- Carries the screw, belt drive and motor of an electric strut. Datum: the lower joint centre, z along the strut, x toward the motor.
- Thrust bearings: 26 mm outside, z 47 to 63, on the strut axis; a retainer with four M3 screws on a 16.25 mm radius clamps them from above with 6 kN.
- Screw pulley: 32 mm over its flanges, z 29 to 41.7. The belt is 9 mm wide.
- Motor: 48 mm square, axis at x 59.8, face at z 49, pilot 30 × 2.5 mm, four M4 screws on a 39 mm square. It must shift 2 mm inward and 1.5 mm outward. Two threaded bars, 46 × 7 × 5 mm, take its screws from below.
- Tube: 42 mm bore, square foot on z 49, clocked by a 3 mm dowel at (-21.5, -13).
- Fork plate: 45 × 47 × 6 mm from z 19, with four M4 screws on 34 × 38 mm that run through into the tube.
- Thrust 1,800 N both ways. Grease must stay in.
- 180 a year.

Screw, tube and motor must stand parallel, so I want all their seats in one piece and cut in one set-up. The housing is milled from 6061-T6 billet: first the belt case from below, then every seat from above.

The body is 113 × 52 mm and 30 mm high. A round pilot of 41.9 mm rises to z 64. It centres the tube outside and holds the bearings inside, with an 8 mm wall between that has room for the retainer's threads.

Under the bearings a 4 mm floor takes clamping and thrust: (6,000 + 1,800)/(π × 26 × 4) = 24 MPa in shear.

The motor sits on a 6 mm roof. Its pilot and screw holes are slots with 3.5 mm of travel, so the belt goes on slack and is then tensioned. Bays below give the threaded bars the same travel.

Rebates take the fork plate and a 2 mm cover that closes the case. A 3.3 mm vent on the motor side lets the strut breathe into it.

The part in CadQuery (millimetres):

```python
"""Housing."""

import math
import cadquery as cq

PRESS = 0.02
FORK_REACH, FORK_T, FORK_W, FORK_L, FORK_CORNER, FORK_SCREWS = 19, 6, 47, 45, 4, (38, 34)
HOUSING_W, BLOCK_HALF, ARM_END, ARM_TOP, BLOCK_TOP = 52, 25, 88, 49, 71
HOUSING_CORNER, ARM_CORNER, HOUSING_CHAMFER = 4, 2, 0.5
CASE_R, CASE_HALF, CASE_ROOF = 19.5, 15, 43  # belt case, with room to lift the belt over the pulley's flange
BAY_HALF, BAY_CORNER, POST_FROM, POST_W, POST_CORNER = 23.2, 5.2, 76.5, 22, 2  # bays for the nut bars, and between their ends a post for the cover
COVER_T, COVER_END, COVER_SCREWS = 2, 85.5, [(x, k * y) for x, y in ((29, 19), (80.5, 6.5)) for k in (-1, 1)]
M3_DEPTH = 8
THRUST_BEARING, THRUST_Z, SHOULDER_BORE = (10, 26, 8), 47, 21.5  # 7000, a matched pair back to back: clamped face to face, it has its preload
RETAINER_Z = 64
RETAINER_SCREW_R = 16.25
VENT_D = 3.3
TUBE_BORE = 42
TUBE_DOWEL_AT = (-21.5, -13)
TUBE_DOWEL_D = 3
TUBE_DOWEL_L = 10
MOTOR_X = 59.8  # where a belt of nominal length lies taut
MOTOR_W = 48
MOTOR_SCREWS = 39
BELT_SLACK, TAKE_UP = 2, 1.5  # the motor slides in slots: inward to take the belt on, outward to tension it and follow its wear
MOTOR_PILOT = 30
PITCH = {2: 0.4, 2.5: 0.45, 3: 0.5, 4: 0.7, 5: 0.8, 6: 1}
CLEAR = {2.5: 2.9, 3: 3.4, 4: 4.5, 5: 5.5, 6: 6.6}
LEAD_IN = 0.4


def polar(r, angle):
    return r * math.cos(math.radians(angle)), r * math.sin(math.radians(angle))


def grid(w, h):
    return [(x * w / 2, y * h / 2) for x in (-1, 1) for y in (-1, 1)]


def tapped_hole(part, plane, points, d, depth):
    """A blind thread at the given points, drilled three pitches deeper."""
    part = part.copyWorkplane(plane).pushPoints(points).hole(d, depth)
    return part.copyWorkplane(plane).pushPoints(points).hole(round(d - PITCH[d], 2), depth + 3 * PITCH[d])


def rebate(x0, x1, top):
    return (
        cq.Workplane("XY")
        .center((x0 + x1) / 2, 0)
        .rect(x1 - x0, FORK_W)
        .extrude(top)
        .edges("|Z")
        .fillet(FORK_CORNER)
    )


SLIDE, SLIDE_MIDDLE = BELT_SLACK + TAKE_UP, MOTOR_X + (TAKE_UP - BELT_SLACK) / 2


def belt_case():
    post = cq.Workplane("XY").box(MOTOR_W, POST_W, CASE_ROOF, centered=(False, True, False)).translate((POST_FROM, 0, 0))
    bays = (
        cq.Workplane("XY")
        .center(SLIDE_MIDDLE, 0)
        .rect(MOTOR_W + SLIDE, 2 * BAY_HALF)
        .extrude(CASE_ROOF)
        .cut(post)
    )
    bays = bays.edges("|Z").edges(">>X[1]").fillet(POST_CORNER)
    bays = bays.edges("|Z and (<X or >X)").fillet(BAY_CORNER)
    return (
        bays
        .union(cq.Workplane("XY").box(MOTOR_X, 2 * CASE_HALF, CASE_ROOF, centered=(False, True, False)))
        .union(cq.Workplane("XY").circle(CASE_R).extrude(CASE_ROOF))
    )


def slide_slots(width, points):
    """The slots for the motor's pilot, or for the screws that stand so far from it."""
    return (
        cq.Workplane("XY", origin=(SLIDE_MIDDLE, 0, 0))
        .pushPoints(points)
        .slot2D(SLIDE + width, width)
        .extrude(ARM_TOP)
    )


RETAINER_SCREWS, VENT = [polar(RETAINER_SCREW_R, 45 + 90 * k) for k in range(4)], (RETAINER_SCREW_R, 0)
FORK_HOLES = grid(*FORK_SCREWS[::-1])
TUBE_PILOT, PILOT_CHAMFER = TUBE_BORE - 0.1, 0.8

housing = (
    cq.Workplane("XY", origin=(0, 0, FORK_REACH))
    .center((ARM_END - BLOCK_HALF) / 2, 0)
    .rect(ARM_END + BLOCK_HALF, HOUSING_W)
    .extrude(ARM_TOP - FORK_REACH)
    .edges("|Z and <X")
    .fillet(HOUSING_CORNER)
    .edges("|Z and >X")
    .fillet(ARM_CORNER)
    .faces("<Z")
    .edges()
    .chamfer(HOUSING_CHAMFER)
)
# the tube's pilot
housing = housing.union(
    cq.Workplane("XY", origin=(0, 0, ARM_TOP)).circle(TUBE_PILOT / 2).extrude(RETAINER_Z - ARM_TOP)
)
housing = housing.faces(">Z").edges().chamfer(PILOT_CHAMFER)

# From below: rebates for the fork and the cover, and the belt case
housing = (
    housing
    .cut(rebate(-FORK_L / 2, COVER_END, FORK_REACH + COVER_T))
    .cut(rebate(-FORK_L / 2, FORK_L / 2, FORK_REACH + FORK_T))
    .cut(belt_case())
)
housing = (
    housing
    .copyWorkplane(cq.Workplane("XY", origin=(0, 0, BLOCK_TOP)))
    .pushPoints(FORK_HOLES)
    .hole(CLEAR[4], BLOCK_TOP)
)
cover_seat = cq.Workplane(cq.Plane((0, 0, FORK_REACH + COVER_T), (1, 0, 0), (0, 0, -1)))
housing = tapped_hole(housing, cover_seat, COVER_SCREWS, 3, M3_DEPTH)

# From above: the tube's dowel and the seats of the thrust bearings and the motor
housing = (
    housing
    .copyWorkplane(cq.Workplane("XY", origin=(0, 0, ARM_TOP)))
    .pushPoints([TUBE_DOWEL_AT])
    .hole(TUBE_DOWEL_D - PRESS, TUBE_DOWEL_L)
)
retainer_seat = cq.Workplane("XY", origin=(0, 0, RETAINER_Z))
housing = (
    housing
    .copyWorkplane(retainer_seat)
    .pushPoints([(0, 0)])
    .hole(THRUST_BEARING[1], RETAINER_Z - THRUST_Z)
    .faces(">Z")
    .edges(cq.selectors.RadiusNthSelector(0))
    .chamfer(LEAD_IN)
)
housing = housing.copyWorkplane(retainer_seat).pushPoints([(0, 0)]).hole(SHOULDER_BORE, RETAINER_Z)
housing = tapped_hole(housing, retainer_seat, RETAINER_SCREWS, 3, M3_DEPTH)
# toward the motor, so never on the low side, where grease runs
housing = housing.copyWorkplane(retainer_seat).pushPoints([VENT]).hole(VENT_D, RETAINER_Z)
housing = (
    housing
    .cut(slide_slots(MOTOR_PILOT + 0.1, [(0, 0)]))
    .cut(slide_slots(CLEAR[4], grid(MOTOR_SCREWS, MOTOR_SCREWS)))
)

result = housing
```
